A 91 g depth camera has to be fixed to the front of a plate that also carries a round lidar. Positions are from the middle of the plate's top front edge.

- Camera: 98 wide, 23 deep, 28 high. It looks forward and reaches from 7 below the plate's top to 21 above it. Two M4 threads in its back, ±37.5 to the sides and 12 up.
- Plate: M4 threads at ±22, 8.5 behind the edge.
- Lidar: its housing begins 15.5 behind the edge. Nothing may rise above the camera, or it would block the lidar's view.
- The camera must keep its aim through 2 g jolts.
- Indoor robot, 40 a year.

The camera hangs lower than the plate's top, so it has to stand in front of the edge. An angle solves that with one bend: its foot lies on the plate and its wall stands just ahead of the edge, with the camera screwed on from behind.

I use 2 mm 5052, laser-cut. The load is tiny: 91 g at 2 g is under 2 N. Aim depends on width instead, so the wall is 90 mm wide, which holds both camera screws and still hides behind the 98 mm body.

The foot is 16 mm deep overall, of which 14 reach over the plate and 12, behind the bend's radius, lie on it. It ends 1.5 mm before the lidar. The wall is 19 mm high and stays 2 mm below the camera's top, out of the lidar's view. All four holes are 4.5 mm, and their play lets the camera be squared up before tightening.

The part in FreeCAD (millimetres):

```python
"""Depth bracket. The origin is 2 mm ahead of the plate's top front edge, at the same height; +y runs back over the plate and z is up."""

import math

import FreeCAD as App
import Part
from FreeCAD import Vector

CLEAR = {3: 3.4, 4: 4.5, 5: 5.5, 6: 6.6, 8: 9, 10: 11, 12: 12.3, 16: 16.5}
CELL = 30
BRIDGE_Z = 653
BRIDGE_TOP = BRIDGE_Z + CELL / 2
LIDAR_Y = 10
LIDAR_PLATE = (130, 140, 8)
LIDAR_Z = BRIDGE_TOP + LIDAR_PLATE[2]
DEPTH_BASELINE = 75
DEPTH_SCREW_Z = 688
DEPTH_BRACKET_T, DEPTH_BRACKET, DEPTH_FOOT_X, DEPTH_FOOT_Y = 2, (90, 16, 19), 22, -51.5
DEPTH_Y = LIDAR_Y - LIDAR_PLATE[1] / 2 - DEPTH_BRACKET_T


def pair(x, y=0):
    return [(-x, y), (x, y)]


def folded(x, foot, high, t):
    """Section of a folded sheet, in the plane at x. The inside radius is t."""
    def point(y, z):
        return Vector(x, y, z)

    c = 2 * t
    outer = c - 2 * t * math.sqrt(0.5)
    inner = c - t * math.sqrt(0.5)
    edges = [
        Part.LineSegment(point(0, high), point(0, c)),
        Part.Arc(point(0, c), point(outer, outer), point(c, 0)),
        Part.LineSegment(point(c, 0), point(foot, 0)),
        Part.LineSegment(point(foot, 0), point(foot, t)),
        Part.LineSegment(point(foot, t), point(c, t)),
        Part.Arc(point(c, t), point(inner, inner), point(t, c)),
        Part.LineSegment(point(t, c), point(t, high)),
        Part.LineSegment(point(t, high), point(0, high)),
    ]
    return Part.Face(Part.Wire([e.toShape() for e in edges]))


def make_angle_bracket(size, t, foot_holes, foot_d, wall_holes=()):
    """A folded angle: its outer corner is the x axis, the foot runs along +y."""
    w, foot, high = size
    bracket = folded(-w / 2, foot, high, t).extrude(Vector(w, 0, 0))
    for x, y in foot_holes:
        bracket = bracket.cut(Part.makeCylinder(foot_d / 2, t + 2, Vector(x, y, -1)))
    for x, z in wall_holes:
        bracket = bracket.cut(Part.makeCylinder(CLEAR[4] / 2, t + 2, Vector(x, -1, z), Vector(0, 1, 0)))
    return bracket


DEPTH_HOLES = (pair(DEPTH_FOOT_X, DEPTH_FOOT_Y - DEPTH_Y), CLEAR[4], pair(DEPTH_BASELINE / 2, DEPTH_SCREW_Z - LIDAR_Z))

result = make_angle_bracket(DEPTH_BRACKET, DEPTH_BRACKET_T, *DEPTH_HOLES)
Part.show(result)
```
